Two of these clamp one end of a switch box to a busway, one at each edge of its face. The other end takes a second pair, which must be fitted before the box is hung. They must open to let the busway pass, then close behind its flange, worked by one screw each. 4,000 a year for the first pairs, indoors.

Datum: x from the box's back toward the busway, a from the busway's centre line; mm.
- The busway's edge is at a 63.5. The flange is gripped from behind at x 50.
- An M6 x 30 screw on a 60 pulls from a hanger flange at x -91 to -87, with a clip in the next 2. It can tilt 5 degrees in its hole.
- A second hanger flange, x -25 to -21, has a slot from a 54 to 66. It is open on the side away from the box's end wall and reaches 5.4 past the screw's axis on the other.
- Closed, the screw pulls with 2.3 kN. Backed off by 18 turns of 1 mm, the hook must clear the busway's edge.

The screw moves the hook only lengthwise, so the slot has to provide the sideways motion. I slant the shank by 15 degrees where it runs through the slot. Over 18 mm that shifts it nearly 5 mm, and the barb, over twice as far from the screw's pivot, swings out from a 56 to about 66.

The hook is laser cut from 10 mm S355 plate, then drilled and tapped along the shank, which leaves 2 mm beside the M6 thread. The thread is 27 mm deep: it holds 23.5 mm of screw when closed and still 5.5 mm when open and unloaded.

The barb lies in line with the screw, so the pull does not tilt the hook. The arm must pass outside the busway, which puts its middle 10 mm off that line. At 12 x 10 mm it sees 2,300 x 10 / 240 + 2,300 / 120, about 115 MPa, a third of yield.

The part in FreeCAD (millimetres):

```python
"""Hook. Its slanted shank runs in the hanger's slot: backed off, the barbs open to 132 and pass the busway; drawn in, they shut to 112 and are
held there, in line with their screws. x is the brief's; y runs outward from the screw's axis, which lies at a 60, and z through the plate."""

import math
import FreeCAD as App
import Part
from FreeCAD import Vector

HANGER_X = -56
HANGER_W = 70
HANGER_T = 4
HOOK_W = 10
HOOK_REACH = 50
HOOK_TRAVEL = 18
HOOK_THREAD = 27
RETAINER = 2
HOOK_BITE = 8
HOOK_SLANT = 15
HOOK_START = HANGER_X - HANGER_W / 2 + HANGER_T + RETAINER
HOOK_GUIDE = HANGER_X + (HANGER_W - HANGER_T) / 2


def pad(amount, outline):
    """Extrudes an outline of (x, y) or (x, y, corner radius)."""
    points = [Vector(p[0], p[1], 0) for p in outline]
    corners = []
    for i, p in enumerate(points):
        r = outline[i][2] if len(outline[i]) > 2 else 0
        if not r:
            corners.append((p, None, p))
            continue
        a = (points[i - 1] - p).normalize()
        b = (points[(i + 1) % len(points)] - p).normalize()
        half = a.getAngle(b) / 2
        setback = r / math.tan(half)
        middle = p + (a + b).normalize() * (r / math.sin(half) - r)
        corners.append((p + a * setback, middle, p + b * setback))

    edges = []
    for i, (start, middle, end) in enumerate(corners):
        edges.append(Part.LineSegment(corners[i - 1][2], start).toShape())
        if middle is not None:
            edges.append(Part.Arc(start, middle, end).toShape())
    return Part.Face(Part.Wire(edges)).extrude(Vector(0, 0, amount))


def hook_blank():
    def shank(x, side, r):
        return HOOK_GUIDE + x, side + x * math.tan(math.radians(HOOK_SLANT)), r

    w, bite, back, end, stop = HOOK_W / 2, HOOK_BITE / 2, 16, HOOK_REACH + 16, -HANGER_T / 2 - HOOK_TRAVEL
    inner = [(HOOK_START, -w), (HOOK_GUIDE - 40, -w, 5), shank(stop - 5, -w, 5), shank(5, -w, 5), (HOOK_GUIDE + 16, bite, 5)]
    barb = [(HOOK_REACH, bite, 1), (HOOK_REACH, -bite, 1), (HOOK_REACH + 6, -bite, 2), (end, 2 * bite, 3), (end, back, 4)]
    outer = [(HOOK_GUIDE + 12, back, 5), shank(5, w, 3), shank(stop, w, 1), (HOOK_GUIDE + stop, w, 0.5), (HOOK_START, w)]
    return pad(HOOK_W, inner + barb + outer)


mouth = Vector(HOOK_START, 0, HOOK_W / 2)
along = Vector(1, 0, 0)
hook = hook_blank()
hook = hook.cut(Part.makeCylinder(3, HOOK_THREAD, mouth, along))
hook = hook.cut(Part.makeCylinder(2.5, HOOK_THREAD + 3, mouth, along))

result = hook
Part.show(result)
```
